- Job: calm the diesel in a long, flat fuel tank, and tie down the tank's top plate.
- Datum: underside of the top plate, on the tank's centre line, at the plate's rear face.
- Tank inside: 852 mm wide, 507 mm deep from the datum, 1,936 mm long. Three such plates stand 480 mm apart. The lower inside corners are rounded, radius 4 mm.
- The top plate has five slots for welding from above, each 40 mm across the tank and 12 mm along it. They lie at 0, ±140 and ±280 mm from the centre line, 18 mm ahead of the datum face.
- Fuel must level out between the bays down to the floor, and vapour must pass along the top.
- Load: an air leak test at 0.2 bar lifts the top with about 8 kN over each plate's 480 mm.
- Always in diesel.
- 1,500 a year.

The plate has to slow the fuel, let it level, and hold the top down. I cut it from 3 mm S235 and fold one edge. It stays bare and oiled, since it lives in diesel.

It fills the tank's section, 852 x 507 mm, so its edges can be welded to sides and floor. The lower corners are cut off by 50 x 50 mm: fuel levels out through there down to the floor, and the cuts clear the tank's rounded corners. Openings 50 mm wide at the upper corners pass vapour. Eight 60 mm holes, in two rows of four, let fuel through slowly; they open about 5% of the section.

A 30 mm flange along the top, 752 mm long, lies under all five slots. Shared among five welds, the 8 kN of the leak test is 1.6 kN each. A plain edge would offer the slots nothing to weld to, as they begin 12 mm ahead of the rear face.

The model, in FreeCAD:

```python
"""Tank baffle."""

import math
import FreeCAD as App
import Part
from FreeCAD import Vector

BASIN_FLOOR, BASIN_TOP = 12, 548  # inside faces
INNER_W = 860
INNER_T = 4
SPACER = 25
INNER_H = BASIN_TOP - BASIN_FLOOR - SPACER
FLOW_HOLE, BAFFLE_CLIP, BAFFLE_T, BAFFLE_FLANGE = 60, 50, 3, 30
Z = Vector(0, 0, 1)

bend_radius = BAFFLE_T  # inside the bend
reach = bend_radius + BAFFLE_T  # outside the bend; also the setback of a square fold


half, depth, clip = INNER_W / 2 - INNER_T, INNER_H - INNER_T, BAFFLE_CLIP
right = [(half - clip, -depth), (half, clip - depth), (half, -clip), (half - clip, -2 * BAFFLE_T - 4), (half - clip, -reach)]  # fuel passes below, vapour above
outline = [Vector(x, y, 0) for x, y in right + [(-x, y) for x, y in right[::-1]]]
sheet = Part.Face(Part.makePolygon(outline + outline[:1])).extrude(Z * BAFFLE_T)


def bend_point(radius, angle):
    """A point on the bend, by its angle from the flat sheet."""
    a = math.radians(angle)
    return Vector(clip - half, -reach + radius * math.sin(a), reach - radius * math.cos(a))


face = [bend_point(reach, angle) for angle in (0, 45, 90)]
back = [bend_point(bend_radius, angle) for angle in (0, 45, 90)]
flat = Z * (BAFFLE_FLANGE - reach)
section = Part.Wire([
    Part.LineSegment(back[0], face[0]).toShape(),
    Part.Arc(*face).toShape(),
    Part.LineSegment(face[2], face[2] + flat).toShape(),
    Part.LineSegment(face[2] + flat, back[2] + flat).toShape(),
    Part.LineSegment(back[2] + flat, back[2]).toShape(),
    Part.Arc(*back[::-1]).toShape(),
])
flange = Part.Face(section).extrude(Vector(2 * (half - clip), 0, 0))

holes = [
    Part.makeCylinder(FLOW_HOLE / 2, BAFFLE_T, Vector(i * INNER_W / 4, -INNER_H / 2 + j * INNER_H / 3, 0))
    for i in (-1.5, -0.5, 0.5, 1.5)
    for j in (-0.5, 0.5)
]

result = sheet.fuse(flange).removeSplitter().cut(holes)
Part.show(result)
```
